Design the left upright of a bench robot's bridge. It joins the cast base to the beam and takes the cables down. 400 a year.

Datum: machine coordinates; x from the middle, y rearward, z above the bench. The column's inner face lies at x -217.5.

- Base pad: y 135 to 243, up to z 122. M6 threads at y 148 and 230, z 48 and 107; 6 mm dowels at the same y, z 78.
- Beam end: y 138 to 241, z 354 to 468. M5 threads at y 146, z 359 and 463, and at y 183, z 361 and 461; 4 mm dowels at y 179, z 369 and 453.
- Five cables, up to 5 mm thick, pass from the beam (y 203.5, z 411) to the base (y 203.5, z 78). They lie in one spiral wrap, which guards them where they enter and leave the column.
- A key must reach the belt tensioner in the beam from outside, at y 177.5, z 411.

The head pushes this column sideways with 25 N; the beam may shift 0.01 mm.

An extrusion suits a long piece with a cable duct inside: 6063, sawn to 435 mm, then milled and anodised.

**Stiffness.** The section is 25 x 108 mm. Between the upper foot bolts and the lower beam bolts 252 mm is free, which gives 12 x 69,000 x 122,000 / 252³ = 6,300 N/mm. The 25 N shifts the beam by 0.004 mm.

**Cells.** Two cells, 17 mm wide, leave walls of 4 mm, or 2 mm under the two grooves in the inner face. They lie between the bolt lines, so every bolt clamps solid metal. The rear cell, 27 mm long, is the cable duct, with a 22 mm window at z 411 and another at z 78.

**Joints.** Bolt heads sink 8 mm into the outer face, which leaves 17 mm under them. Each pair of dowels meets one reamed hole and one slot, so their scatter doesn't bind.

**Key.** A 5 mm hole runs through the solid web between the cells. Two M3 threads in the top take a cap.

The part in CadQuery (millimetres):

```python
"""Left column."""

import math
import cadquery as cq

TENSION_H = 9.5
HARNESS_HOLE, HARNESS_Z = 22, 78  # the diameter of both cable windows, and the height of the lower one, into the base
WIDTH = 485
COLUMN_T, COLUMN_FRONT, COLUMN_D, COLUMN_BOTTOM, COLUMN_TOP, COLUMN_R = 25, 135, 108, 35, 470, 3
COLUMN_MID = COLUMN_FRONT + COLUMN_D / 2
INNER = WIDTH / 2 - COLUMN_T  # the columns' inner faces
COLUMN_GROOVES, GROOVE_W, GROOVE_DEPTH = (COLUMN_MID - 23, COLUMN_MID + 23), 4, 2
COLUMN_CELLS, CELL_W = [(160, 173), (190, 217)], 17  # the rear one is the cable way
CABLE_WAY = sum(COLUMN_CELLS[1]) / 2
FOOT_BOLTS = [(y, z) for y in (COLUMN_MID - 41, COLUMN_MID + 41) for z in (48, 107)]
FOOT_DOWELS = [(y, HARNESS_Z) for y in (COLUMN_MID - 41, COLUMN_MID + 41)]
BOLT_SINK = (11, 8)
CAP_SCREWS = (COLUMN_MID - 33, COLUMN_MID + 33)
BEAM_Z = 411
BEAM_BOLTS = [(y, BEAM_Z + side * z) for y, z in ((146, 52), (183, 50)) for side in (-1, 1)]
BEAM_DOWELS = [(179, BEAM_Z + side * 42) for side in (-1, 1)]
X_PLANE = 187
KEY_HOLE = 5  # for the keys that set a belt's tension
PITCH = {3: 0.5, 4: 0.7, 5: 0.8, 6: 1}
CLEAR = {3: 3.4, 4: 4.5, 5: 5.5, 6: 6.6}
LEAD_IN, DRILL_POINT = 0.3, 140
SLOT_PLAY, SLOT_RUN = 0.02, 2  # a dowel's slot is so much wider than the dowel, and so much longer than wide


def point_length(d):
    return d / 2 / math.tan(math.radians(DRILL_POINT / 2))


def turned(profile):
    return cq.Workplane("XZ").polyline(profile).close().revolve(360, (0, 0), (0, 1))


def tapped(thread, depth):
    r, core, full = thread / 2, thread - PITCH[thread], depth + 3 * PITCH[thread]
    return turned([(0, 0), (r, 0), (r, -depth), (core / 2, -depth), (core / 2, -full), (0, -full - point_length(core))])


def reamed(d, depth):
    r, core, full = d / 2, d - 0.15, depth + 1
    return turned([(0, 0), (r + LEAD_IN, 0), (r, -LEAD_IN), (r, -full), (core / 2, -full), (0, -full - point_length(core))])


def hole_and_slot(d, depth, at):
    """What goes over a pair of dowels: a reamed hole, and a slot in line with it that takes up the scatter of their distance."""
    (y0, z0), (y1, z1) = at
    hole = reamed(d, depth).rotate((0, 0, 0), (0, 1, 0), 90).translate((-INNER, y0, z0))
    plane = cq.Plane(origin=(-INNER, y1, z1), xDir=(0, y1 - y0, z1 - z0), normal=(-1, 0, 0))
    width = d + SLOT_PLAY
    mouth = width + 2 * LEAD_IN
    slot = cq.Workplane(plane).slot2D(SLOT_RUN + width, width).extrude(depth)
    lead_in = cq.Workplane(plane).slot2D(SLOT_RUN + mouth, mouth).extrude(LEAD_IN, taper=45)
    return hole, slot.union(lead_in)


height = COLUMN_TOP - COLUMN_BOTTOM
middle = -INNER - COLUMN_T / 2

post = (
    cq.Workplane("XY", origin=(-WIDTH / 2, COLUMN_FRONT, COLUMN_BOTTOM))
    .box(COLUMN_T, COLUMN_D, height, centered=False)
    .edges("|Z and <X").fillet(COLUMN_R)
    .edges("|Z and >X").fillet(1)
)

for y in COLUMN_GROOVES:
    groove = (
        cq.Workplane("XY", origin=(-INNER, y, COLUMN_BOTTOM))
        .polyline([
            (0, GROOVE_W / 2),
            (-GROOVE_DEPTH, GROOVE_W / 2 - 0.5),
            (-GROOVE_DEPTH, -GROOVE_W / 2 + 0.5),
            (0, -GROOVE_W / 2),
        ])
        .close()
        .extrude(height)
    )
    post = post.cut(groove)

for front, rear in COLUMN_CELLS:
    cell = (
        cq.Workplane("XY", origin=(middle, (front + rear) / 2, COLUMN_BOTTOM))
        .rect(CELL_W, rear - front)
        .extrude(height)
        .edges("|Z").fillet(2)
    )
    post = post.cut(cell)

# foot and beam bolts, sunk into the outer face
for thread, bolts in ((6, FOOT_BOLTS), (5, BEAM_BOLTS)):
    for d, depth in ((CLEAR[thread], COLUMN_T), BOLT_SINK):
        post = post.cut(
            cq.Workplane("YZ", origin=(-WIDTH / 2, 0, 0)).pushPoints(bolts).circle(d / 2).extrude(depth)
        )

# foot and beam dowels, in the inner face
for cutter in hole_and_slot(6, 8, FOOT_DOWELS) + hole_and_slot(4, 6, BEAM_DOWELS):
    post = post.cut(cutter)

# cap screws
for y in CAP_SCREWS:
    post = post.cut(tapped(3, 7).translate((middle, y, COLUMN_TOP)))

# cable windows, from the inner face into the cable way
post = post.cut(
    cq.Workplane("YZ", origin=(-INNER, 0, 0))
    .pushPoints([(CABLE_WAY, z) for z in (HARNESS_Z, BEAM_Z)])
    .circle(HARNESS_HOLE / 2)
    .extrude(-((COLUMN_T - CELL_W) / 2 + 2))
)

# key hole, in line with the X belt's tensioner
post = post.cut(
    cq.Workplane("YZ", origin=(-WIDTH / 2, X_PLANE - TENSION_H, BEAM_Z)).circle(KEY_HOLE / 2).extrude(COLUMN_T)
)

result = post
```
